- The innermost drive shaft in a robot's forearm, from a motor coupling behind the elbow to a small mitre gear in the wrist.
- Positions in mm, forward from the elbow axis.
- Coupling: clamp hub, bore 8, at −80 to −69.
- Three bronze bushes, bore 8 and 12 long, starting at −22, 262 and 552. They sit in a tube that turns at its own speed.
- Ball bearing 8 × 19 × 6 at 835 to 841. It must locate the shaft in both directions.
- Shim at 841 to 842, then the mitre gear: bore 8, cross hole of 2.5 at 845.3. The shaft must end by 852, clear of the crossing shaft.
- 5,250 rpm; 1.1 N m peak at the gear.
- Quantity: 20 a year.

Everything along this shaft has an 8 mm bore, so one plain diameter will do, and I can buy it: hardened shafting, ground to h6. It is cut to 932 mm. The hard surface suits the bronze bushes, and its diameter needs no grinding from us.

The bushes are essential. Unsupported from coupling to bearing, 904 mm, an 8 mm shaft whirls at about 1,200 rpm. The longest free span between bushes is 278 mm, good for about 12,600 rpm.

Two features remain. A groove of 7.6 mm behind the bearing takes a circlip; with the gear and its shim in front, the shaft can't move either way. A 2.5 mm cross hole pins the gear. Both go through the hard skin, about 60 HRC, where high-speed steel fails: the groove is ground or hard-turned, and the hole is drilled with solid carbide. The coupling clamps on the plain end, so it needs no key.

The shaft is springy: 1.1 N m winds it up by about 1.8°, which the joint's gear ratio has to reduce.

The part in CadQuery (millimetres):

```python
"""A6 shaft."""

import cadquery as cq

FOREARM = 860
BEARINGS = {"698": (8, 19, 6)}
CIRCLIPS = {8: (7.6, 0.8, 10.6)}  # DIN 471: groove, thickness, outside
A6_SHAFT = (8, 0, -80, 852)
A6_SHIM = (11, 8.1, 1)
SMALL_MITRE_BACK, SMALL_MITRE_FIXING = 18, 14.7  # of its hub and of its pin, from the apex
PINS = {8: (2.5, 14)}  # ISO 8752 spring pins, by their shaft
A6_BEARING_X = FOREARM - SMALL_MITRE_BACK - A6_SHIM[2] - BEARINGS["698"][2]  # in the nose of the tube's mitre; it locates the A6 shaft both ways

d, _, z0, z1 = A6_SHAFT
groove_d, thickness, _ = CIRCLIPS[d]
groove_width = thickness + 0.1

shaft = (
    cq.Workplane("XY", origin=(0, 0, z0))
    .circle(d / 2)
    .extrude(z1 - z0)
    .edges("%CIRCLE")
    .chamfer(0.3)
)

groove = (
    cq.Workplane("XY", origin=(0, 0, A6_BEARING_X - groove_width))
    .circle(groove_d / 2 + 6)
    .circle(groove_d / 2)
    .extrude(groove_width)
)

pin_bore = (
    cq.Workplane("YZ", origin=(0, 0, FOREARM - SMALL_MITRE_FIXING))
    .circle(PINS[d][0] / 2)
    .extrude(d, both=True)
)

result = shaft.cut(groove).cut(pin_bore)
```
